Two folding arms of a quadcopter turn between an outer plate and this one, 8 mm apart. From the body's centre, with y towards the arms' end, the pivots are 6.93 mm journals at x = ±29, y = 55, and the open arms point outwards at 35° to the x axis. Along each arm from its pivot, a 5 mm clamp bolt passes at 15.5 mm, and the 1 mm nose of a locking pin reaches 0.3 mm into this plate's level at 32 mm. The pin swings in from outside and up to 2 mm aside, but the outer plate and the arm have centred it before its nose enters this level, 0.4 mm short of its place. A spacer with an M3 thread joins both plates at x = 0, y = 66. In a hard, drifting landing an arm presses on the plate with 382 N, 28 mm from its pivot. Between the pivots, electronics end at y = 26 and post bosses begin at y = 73. In one of the aircraft's two plates, a 1.2 mm cord of leads rises through the plate's level near x = 0, y = 47. The aircraft flies outdoors; 10,000 plates are needed a year.

The plate must hold two pivots in line and stay stiff under the arms without adding much mass. I take 3 mm 6061-T6. Beyond the clamp bolt the wing is a short cantilever: 382 N x 12.5 mm on about 23 mm of net width gives 138 MPa, under the yield of 240.

A laser cuts the outline. The holes that locate things are bored in one set-up, and the two 7 mm pivot bores are reamed, with lead-ins on both faces so that the plate slides over its journals. The bolt holes are 5.1 mm.

Each wing follows its arm and ends in a notch, 3.1 mm wide at the pin and flaring towards the edge like the outer plate's. The outer plate and the arm steer a pin that arrives aside; here the notch only clears its nose, with 0.9 mm to spare on either side. A window of 22 x 18 mm between the pivots saves 3 g and lets the leads through; its edges are broken, so that they chafe none. Hard anodising protects the bores from wear.

CAD program (OpenSCAD, mm):

```openscad
// Hinge plate.

$fn = 96;
eps = 0.01;

PLATE_T = 3;
PIVOT_X = 29;
PIVOT_Y = 55;
ARM_ANGLE = 35;
JOURNAL_D = 7;
LOBE_W = 16;
WING = [[29, -LOBE_W, 1], [35, -5, 1], [35, 5, 1], [29, 12, 1], [4, 13, 4]];
BOLT_A = 15.5;
BOLT_D = 5;
HOOK_W = BOLT_D + 0.1;
LOCK_D = 3;
NOTCH_A = 31;
NOTCH_TO = 33;  // the shut lock pin's nose stays about 2 mm off the notch's end
NOTCH_MOUTH = [36, 7];
LOCK_W = LOCK_D + 0.1;
HINGE_FROM = 34;
HINGE_TO = 72;
HINGE_SPACER_Y = 66;
M3_CLEAR = 3.2;
LEAD_IN = 0.4;

// A corner given along and across the open left arm, as x, y and radius.
function on_wing(a, b, r = 0) = [
    PIVOT_X + a * cos(ARM_ANGLE) - b * sin(ARM_ANGLE),
    PIVOT_Y + a * sin(ARM_ANGLE) + b * cos(ARM_ANGLE),
    r
];

function both_sides(half) = [
    each half,
    for (i = [len(half) - 1 : -1 : 0]) [-half[i][0], half[i][1], half[i][2]]
];

function unit(v) = v / norm(v);
function xy(p) = [p[0], p[1]];

// The points of an arc of radius r that rounds corner p between its neighbours.
function rounded(before, p, after, r) =
    r == 0 ? [p] :
    let (
        u = unit(before - p),
        v = unit(after - p),
        half = acos(u * v) / 2,
        centre = p + unit(u + v) * r / sin(half),
        start = p + u * r / tan(half) - centre,
        from = atan2(start[1], start[0]),
        turn = sign(cross(p - before, after - p)) * (180 - 2 * half),
        steps = max(2, ceil($fn * abs(turn) / 360))
    )
    [for (i = [0 : steps])
        let (angle = from + turn * i / steps)
        centre + r * [cos(angle), sin(angle)]];

// A face through corners [u, v, radius].
module profile(corners) {
    n = len(corners);
    polygon([for (i = [0 : n - 1])
        each rounded(xy(corners[(i + n - 1) % n]), xy(corners[i]),
                     xy(corners[(i + 1) % n]), corners[i][2])]);
}

module pair() {
    children();
    mirror([1, 0, 0]) children();
}

module hole(d) {
    translate([0, 0, -eps]) cylinder(d = d, h = PLATE_T + 2 * eps);
}

// Chamfer at the mouth of a hole in a face that looks up.
module lead_in(d) {
    translate([0, 0, -LEAD_IN])
        cylinder(r1 = d / 2, r2 = d / 2 + LEAD_IN + eps, h = LEAD_IN + eps);
}

// Upright bore that slides down over a post, with a lead-in at both ends.
module sliding_bore(d) {
    hole(d);
    mirror([0, 0, 1]) lead_in(d);
    translate([0, 0, PLATE_T]) lead_in(d);
}

// Wide enough for the lock pin's 3 mm shank, though only its nose enters this plate, and wider towards the edge.
module lock_notch(mouth_a, mouth_w) {
    profile([
        [NOTCH_A, -LOCK_W / 2, 0],
        [NOTCH_TO, -LOCK_W / 2, 2],
        [mouth_a, -mouth_w / 2, 0],
        [mouth_a, mouth_w / 2, 0],
        [NOTCH_TO, LOCK_W / 2, 2],
        [NOTCH_A, LOCK_W / 2, 0]
    ]);
    translate([NOTCH_A, 0]) circle(d = LOCK_W);
}

// A plate's outline with the lock pins' notches in its two wings.
module plate_face(corners) {
    difference() {
        profile(both_sides(corners));
        pair() translate([PIVOT_X, PIVOT_Y]) rotate(ARM_ANGLE)
            lock_notch(NOTCH_MOUTH[0], NOTCH_MOUTH[1]);
    }
}

HINGE_EDGE = [
    [22, HINGE_FROM, 3],
    on_wing(-12, -LOBE_W, 3),
    for (w = WING) on_wing(w[0], w[1], w[2]),
    [16, HINGE_TO, 4]
];

difference() {
    linear_extrude(PLATE_T) difference() {
        plate_face(HINGE_EDGE);
        translate([0, 50]) offset(r = 5) square([22 - 2 * 5, 18 - 2 * 5], center = true);
    }
    pair() {
        translate([PIVOT_X, PIVOT_Y, 0]) sliding_bore(JOURNAL_D);
        translate(xy(on_wing(BOLT_A, 0))) hole(HOOK_W);
    }
    translate([0, HINGE_SPACER_Y, 0]) hole(M3_CLEAR);
}
```
